Please design the seal behind the connector plate of a floor-standing test turntable. The plate is 236 × 126 mm, 10 thick, with 3 mm corner radii. It lies flush in a recess of 239 × 129 in a cast-iron wall. The recess floor is 11.7 below the wall's face and has a window of 200 × 90 with 8 mm corners, through which sockets and wires pass. Measured from the plate's centre, M5 screws go through at x = ±36.3 and ±109, y = ±54.

The joint must keep out dust and splashes (IP54) and survive being opened for wiring. Oil and grease may reach it. We need 12 a year.

A flush plate leaves 11.7 − 10 = 1.7 mm under it. A 2 mm sheet is squeezed by 0.3, or 15%, enough to seal without bowing a 10 mm plate. Solid NBR withstands oil and grease and recovers when the plate comes off.

The outline follows the plate, 236 × 126, and the opening follows the window, 200 × 90. That leaves a land 18 mm wide all round. The eight 5.5 mm screw holes lie in its middle, with about 6 mm of rubber on either side, so a screw doesn't open a leak path. The 1.5 mm gap round the plate gives the squeezed rubber room to bulge.

It is a flat part, so it is laser cut from sheet and needs no mould for 12 a year.

CAD program (CadQuery, mm):

```python
"""Connector gasket."""

import cadquery as cq

RUBBER_T = 2
PANEL_W = 236
PANEL_H = 126
PANEL_R = 3
PANEL_LAND = 18
PANEL_WINDOW_R = 8
M5_CLEAR = 5.5

BOTH = (1, -1)
PANEL_SPOTS = [(k * (PANEL_W - PANEL_LAND) / 6, y * (PANEL_H - PANEL_LAND) / 2) for k in (-3, -1, 1, 3) for y in BOTH]

window = (
    cq.Workplane("XY")
    .rect(PANEL_W - 2 * PANEL_LAND, PANEL_H - 2 * PANEL_LAND)
    .extrude(RUBBER_T)
    .edges("|Z")
    .fillet(PANEL_WINDOW_R)
)

part = (
    cq.Workplane("XY")
    .rect(PANEL_W, PANEL_H)
    .extrude(RUBBER_T)
    .edges("|Z")
    .fillet(PANEL_R)
    .cut(window)
)

holes = cq.Workplane("XY").pushPoints(PANEL_SPOTS).circle(M5_CLEAR / 2).extrude(RUBBER_T)

result = part.cut(holes)
```
